- Closes the front of a stepper motor, centres its front bearing on the stator bore and is its mounting face. Datum: mounting face z = 0, shaft axis; z runs rearward.
- Host: at most 42.3 mm square; pilot 22 mm (+0/-0.05), 2 mm high; four M3 threads on a 31 mm square, 4.5 mm free.
- Stator: seats at z = 8; bore 26 H6; rotor starts at z = 9.75.
- Bearing: 16 × 5 mm, front at z = 1.5. Touch only its sliding outer ring; the 13.8 mm shield is sunk 0.3 mm. Inner ring 8.5 mm; shaft exits forward.
- M3 tie screws enter the mounting threads from behind, down to z = 5.
- Winding and insulator: from 27.6 mm diameter to an octagon 38 mm across flats, forward to z = 2.65.
- Bearing loads: 46 N radial, 76 N forward. Passes on most of 11 W.
- Indoors, IP40. 50,000 a year.

The cap needs a thin shell with a few accurate faces, and it must lead heat into the bracket. I die-cast it in aluminium A380 and turn the fits and the mounting face.

The hub rises 1.3 mm past the rim into the stator bore. Its register is turned to 25.99 mm, in the same chucking as the 16 H7 pocket, so the bearing is true to the bore. The hub stops 0.45 mm short of the rotor. The pocket's floor is relieved by 0.5 mm inside 13.6 mm diameter, so that it bears on the outer ring only. The 9.5 mm opening clears the inner ring.

An octagonal room, 39 mm across flats, leaves 0.5 mm round the insulator and a 1.6 mm wall at the rim. Its corners stay solid for the M3 threads. These run through all 8 mm, so tie screws and mounting screws share them from opposite ends. Both ends are countersunk. Draft is 1° outside and 2° inside.

The part in CadQuery (millimetres):

```python
"""Front cap."""

import math
import cadquery as cq

FRONT_H = 8
CAP_W = 42.2  # at the rim; NEMA 17 allows 42.3
CAP_CORNER_D = 54
CAP_EDGE = 0.3
OUTER_DRAFT = 1
INNER_DRAFT = 2
HOLE_PITCH = 31  # NEMA 17: four M3 on a 31 square
THREAD_D = 3
THREAD_SINK_D = 3.6
THREAD_LEAD_D = 3.4  # where the tie screws enter
PILOT_D = 21.98  # NEMA 17 pilot, 22 +0/-0.05
PILOT_H = 2
PILOT_OPENING_D = 9.5
LEAD_IN = 0.3
FRONT_FLOOR = 2.2
ROOM_AF = 39  # octagonal room for the coil heads, across flats
ROOM_R = 1.5
CAST_R = 0.8
HUB_D = 26.6  # as cast, at its top
HUB_PROUD = 1.3  # the turned register enters the stator bore so far, and bears on two sheets
REGISTER_PLAY = 0.01  # 26 h7 in the honed bore, 26 H6
REGISTER_RELIEF = 0.2
FRONT_SEAT = 1.5  # floor of the bearing pocket, from the outer face
SEAT_RELIEF_D = 13.6  # the floor touches the outer ring only
SEAT_RELIEF = 0.5
BORE_D = 26
POLES = 8
POLE_ANGLE = 360 / POLES
POCKET_D = 16.008  # 16 H7
SCREW_PLACES = [(x * HOLE_PITCH / 2, y * HOLE_PITCH / 2) for x in (1, -1) for y in (1, -1)]


def slope(angle):
    return math.tan(math.radians(angle))


def octagon(across_flats, r):
    corner_r = across_flats / 2 / math.cos(math.radians(POLE_ANGLE / 2))
    return cq.Sketch().regularPolygon(corner_r, POLES, POLE_ANGLE / 2).vertices().fillet(r)


def turned(profile):
    """The solid that an outline of (radius, z) gives about the z axis."""
    return cq.Workplane("XZ").polyline(profile).close().revolve(360, (0, 0, 0), (0, 1, 0))


def cap_shell(floor, height):
    """Die-cast cup with its bearing hub, from the outer face up to the rim."""
    rim = cq.Workplane("YX", origin=(0, 0, height))  # looks down into the cup
    outline = cq.Sketch().rect(CAP_W, CAP_W).circle(CAP_CORNER_D / 2, mode="i")
    room = rim.placeSketch(octagon(ROOM_AF, ROOM_R)).extrude(height - floor, taper=INNER_DRAFT)
    top = height + HUB_PROUD
    hub_foot = HUB_D / 2 + (top - floor) * slope(INNER_DRAFT)
    hub = turned([(0, floor), (hub_foot, floor), (HUB_D / 2, top), (0, top)])
    return (
        rim.placeSketch(outline)
        .extrude(height, taper=OUTER_DRAFT)
        .faces("<Z")
        .edges()
        .chamfer(CAP_EDGE)
        .cut(room)
        .union(hub)
        .edges()
        .filter(lambda e: abs(e.Center().z - floor) < 1e-4)
        .fillet(CAST_R)
    )


def bearing_cuts(height, seat):
    """What is turned off the hub in one chucking: the register for the stator bore, and the bearing pocket."""
    top, ledge = height + HUB_PROUD, height - REGISTER_RELIEF
    register, pocket, outside = (BORE_D - REGISTER_PLAY) / 2, POCKET_D / 2, HUB_D / 2 + 1
    return [
        turned([(register, ledge), (outside, ledge), (outside, top), (register - LEAD_IN, top), (register, top - LEAD_IN)]),
        turned([(0, seat), (pocket, seat), (pocket, top - LEAD_IN), (pocket + LEAD_IN, top), (0, top)]),
    ]


def cored_hole(d, start, end, draft=INNER_DRAFT):
    """A hole along z that is d wide at start and narrows toward end."""
    return turned([(0, start), (d / 2, start), (d / 2 - abs(end - start) * slope(draft), end), (0, end)])


pilot = cq.Workplane("XY").circle(PILOT_D / 2).extrude(-PILOT_H).faces("<Z").edges().chamfer(LEAD_IN)
cap = cap_shell(FRONT_FLOOR, FRONT_H).union(pilot)
for turning in bearing_cuts(FRONT_H, FRONT_SEAT):
    cap = cap.cut(turning)
cap = cap.cut(
    cq.Workplane("XY", origin=(0, 0, FRONT_SEAT)).circle(SEAT_RELIEF_D / 2).extrude(-SEAT_RELIEF)
)
cap = cap.cut(cored_hole(PILOT_OPENING_D, -PILOT_H, FRONT_SEAT))
cap = (
    cap.copyWorkplane(cq.Workplane("YX"))
    .pushPoints(SCREW_PLACES)
    .cskHole(THREAD_D, THREAD_SINK_D, 90, FRONT_H)
)
cap = (
    cap.copyWorkplane(cq.Workplane("XY", origin=(0, 0, FRONT_H)))
    .pushPoints(SCREW_PLACES)
    .cskHole(THREAD_D, THREAD_LEAD_D, 90, FRONT_H / 2)
)

result = cap
```
